- A thin arm plate must turn on a steel axle without rocking. This part gives the plate its bearing length.
- Plate: 3 mm thick, Ø25 hole, four M4 threads on Ø36 at 45°.
- Axle: Ø15.95, square to the plate.
- Bearings: two flanged sintered bushes, bore 16, outside 20, body 6 mm, flange Ø24 × 2, one from each side.
- Radial load up to 500 N, slow swinging.
- On the outer side, 19 mm to the next fixed plate. Spacers fill what is left, and no screw head may touch them.
- 120 a year, used indoors.

A single short bush in the 3 mm plate could rock on the axle, so a turned 6061 boss carries both bushes in one 20 mm bore.

Its length follows from them. A 9 mm body and a 3 mm spigot make 12 mm, and the two 6 mm bush bodies fill that exactly. At 500 N the pressure on the bushes is about 500 / (16 × 16) = 2 MPa.

The spigot, Ø24.95, fits the plate's hole and sets the centre, so the screws only clamp. It ends flush with the plate's far face, where the inner bush's flange comes to lie.

The body is Ø46, enough to surround the four screw heads on the 36 mm circle. Counterbores of 7.5 mm, 4.2 mm deep, sink the 4 mm heads below the face and leave 4.8 mm under them. With the outer flange the boss stands 11 mm off the plate, well inside the 19 mm.

The model, in CadQuery:

```python
"""Boss."""

import cadquery as cq

PLATE = 3
SHAFT_FIT = 0.05
LEAD_IN = 0.5
CLEAR = {3: 3.4, 4: 4.5, 5: 5.5, 6: 6.6}  # ISO 273
HEAD_BORE, HEAD_DEPTH = 7.5, 4.2
BUSH = (16, 20, 8, 24, 2)  # flanged sintered bush: bore, outside, length with its flange, flange, its thickness
BUSH_D = BUSH[1]
SPIGOT_D, BOLT_PCD = 25, 36  # a bush's flange passes the spigot's hole with room to spare
BOSS_D = 46
BOSS_L = 9

radius = BOSS_D / 2
length = BOSS_L
head_depth = HEAD_DEPTH
spigot_l = PLATE

spigot = (SPIGOT_D - SHAFT_FIT) / 2
body = (
    cq.Workplane("XY")
    .polyline
    if False
    else cq.Workplane("XZ").polyline
)(
    [
        (BUSH_D / 2, -spigot_l),
        (spigot, -spigot_l),
        (spigot, 0),
        (radius, 0),
        (radius, length),
        (BUSH_D / 2, length),
    ]
).close().revolve(360, (0, 0, 0), (0, 1, 0))
body = body.faces("<Z").edges("%CIRCLE").chamfer(LEAD_IN)
body = body.faces(">Z").edges("%CIRCLE").edges(cq.selectors.RadiusNthSelector(0)).chamfer(LEAD_IN)

result = (
    body.faces(">Z")
    .workplane(origin=(0, 0, length))
    .polarArray(BOLT_PCD / 2, 45, 360, 4)
    .cboreHole(CLEAR[4], HEAD_BORE, head_depth)
)
```
